A raised housing is needed between a servo motor's frame and its power receptacle, where the leads are soldered. The datum is the frame's flat pad, below the receptacle's centre.

- Pad: 46 wide, bare metal, with four blind M3 threads on a 27 square. A lead window 14 × 16 is centred 7 to the rear. An M4 earth screw, 5.9 high with its angled terminal, stands 11 to the front and 4.4 to the side.
- Receptacle on top: flange 34.9 square, holes on the same 27 square; its back is 25 across and reaches 12 down with its solder cups.
- Four 2.4 mm leads, each with 60 mm spare, must fold inside.
- Height about 22.5: the whole motor is to be 146 high, with the pad 101.5 above the flange's lower edge and the receptacle standing 22 above the housing.
- IP67 at both joints; the housing must be earthed through the pad.
- Quantity: 5,000 a year.

The receptacle's cups reach 12 mm down and the earth terminal 5.9 mm up. I make the box 22.6 mm high, which leaves 4.7 mm between them and room at the sides for the folded leads.

It is an A380 die casting that opens downward, with walls of about 3.6 mm and a 3.2 mm top. Four corner bosses take long M3 screws that clamp receptacle, box and seal to the frame together.

The foot flares to about 43 mm square. A recess in it, 39.6 mm square and 0.8 mm deep, holds a flat gasket. The metal rim around the recess lands on the bare pad, which limits the squeeze and earths the box. On top, a groove 2 mm wide and 1.2 mm deep takes a 1.5 mm O-ring round the 26 mm mouth. It lies inside the screw holes, so water in them stays out of the wiring room.

The model, in CadQuery:

```python
"""Terminal box."""

import math
import cadquery as cq

STOCK = 0.5  # on faces that are machined
DRAFT = 1.5
DEEP_DRAFT = 1
CORE_DRAFT = 3
CAST_R = 2
FLOOR_R = 0.8
THREADS = {3: (2.5, 0.5, 3.4), 4: (3.3, 0.7, 4.5), 5: (4.2, 0.8, 5.5), 8: (6.8, 1.25, 9)}
O_GROOVE_W = 2
O_GROOVE_DEPTH = 1.2
WELL_W = 31.5
WELL_BOSS_R = 3.8
POWER_HOLES = 27
GASKET_SET = 0.8  # thickness when screwed down
BOX_W = 38
BOX_H = 22.6
BOX_R = 2.5
BOX_FOOT_W = 42
BOX_FOOT_H = 2.8
BOX_FLARE_R = 1.8
BOX_LID_T = 3.2
BOX_MOUTH_D = 26
BOX_RING_ID = 28  # the O-ring under the receptacle's flange
BOX_RECESS_W, BOX_RECESS_R = 39.6, 3.3  # the gasket's; the rim round it stands on the bare pad, and earths the box


def square_of(span, x=0, y=0):
    return [(x + i * span / 2, y + j * span / 2) for i, j in ((-1, -1), (1, -1), (1, 1), (-1, 1))]


def rounded_square(width, radius):
    return cq.Sketch().rect(width, width).vertices().fillet(radius)


def well_outline(hole_span, boss_r=WELL_BOSS_R):
    """The wiring room under a receptacle, with a boss in each corner."""
    w = WELL_W / 2
    n = hole_span / 2 - boss_r  # inner sides of the bosses
    points = [
        (w, -n), (w, n), (n, n), (n, w), (-n, w), (-n, n),
        (-w, n), (-w, -n), (-n, -n), (-n, -w), (n, -w), (n, -n),
    ]
    inner = cq.selectors.BoxSelector((-n - 0.1, -n - 0.1, -1), (n + 0.1, n + 0.1, 1))
    return (
        cq.Sketch()
        .polygon(points + points[:1])
        .vertices(">X or <X or >Y or <Y")
        .fillet(CAST_R - STOCK)
        .reset()
        .vertices(inner)
        .fillet(boss_r - 1)
        .reset()
    )


def terminal_box_casting():
    top_z, lid_z = BOX_H + STOCK, BOX_H - BOX_LID_T
    foot = (
        cq.Workplane("XY", origin=(0, 0, -STOCK))
        .placeSketch(rounded_square(BOX_FOOT_W + 2 * STOCK, BOX_R + CAST_R + STOCK))
        .extrude(BOX_FOOT_H + STOCK, taper=CORE_DRAFT)
    )
    body = (
        cq.Workplane("XY", origin=(0, 0, BOX_FOOT_H))
        .placeSketch(rounded_square(BOX_W + STOCK, BOX_R))
        .extrude(top_z - BOX_FOOT_H, taper=DEEP_DRAFT)
    )
    reach = BOX_W / 2 + STOCK
    ledge = cq.selectors.BoxSelector(
        (-reach, -reach, BOX_FOOT_H - 0.1), (reach, reach, BOX_FOOT_H + 0.1), boundingbox=True
    )
    well = (
        cq.Workplane("XY", origin=(0, 0, -STOCK))
        .placeSketch(well_outline(POWER_HOLES))
        .extrude(lid_z + STOCK, taper=DRAFT)
        .faces(">Z")
        .edges()
        .fillet(FLOOR_R - 0.2)
    )
    mouth = (
        cq.Workplane("XZ")
        .polyline([(0, lid_z), (BOX_MOUTH_D / 2 + STOCK / 2, lid_z), (BOX_MOUTH_D / 2, top_z), (0, top_z)])
        .close()
        .revolve(360, (0, 0, 0), (0, 1, 0))
    )
    return foot.union(body).edges(ledge).fillet(BOX_FLARE_R).cut(well).cut(mouth)


machined = cq.Workplane("XY").box(2 * BOX_FOOT_W, 2 * BOX_FOOT_W, BOX_H, centered=(True, True, False))
recess = cq.Workplane("XY").placeSketch(rounded_square(BOX_RECESS_W, BOX_RECESS_R)).extrude(GASKET_SET)
groove = (
    cq.Workplane("XY", origin=(0, 0, BOX_H))
    .circle(BOX_RING_ID / 2 + O_GROOVE_W)
    .circle(BOX_RING_ID / 2)
    .extrude(-O_GROOVE_DEPTH)
)
holes = cq.Workplane("XY").pushPoints(square_of(POWER_HOLES)).circle(THREADS[3][2] / 2).extrude(BOX_H)

result = terminal_box_casting().intersect(machined).cut(recess).cut(groove).cut(holes)
```
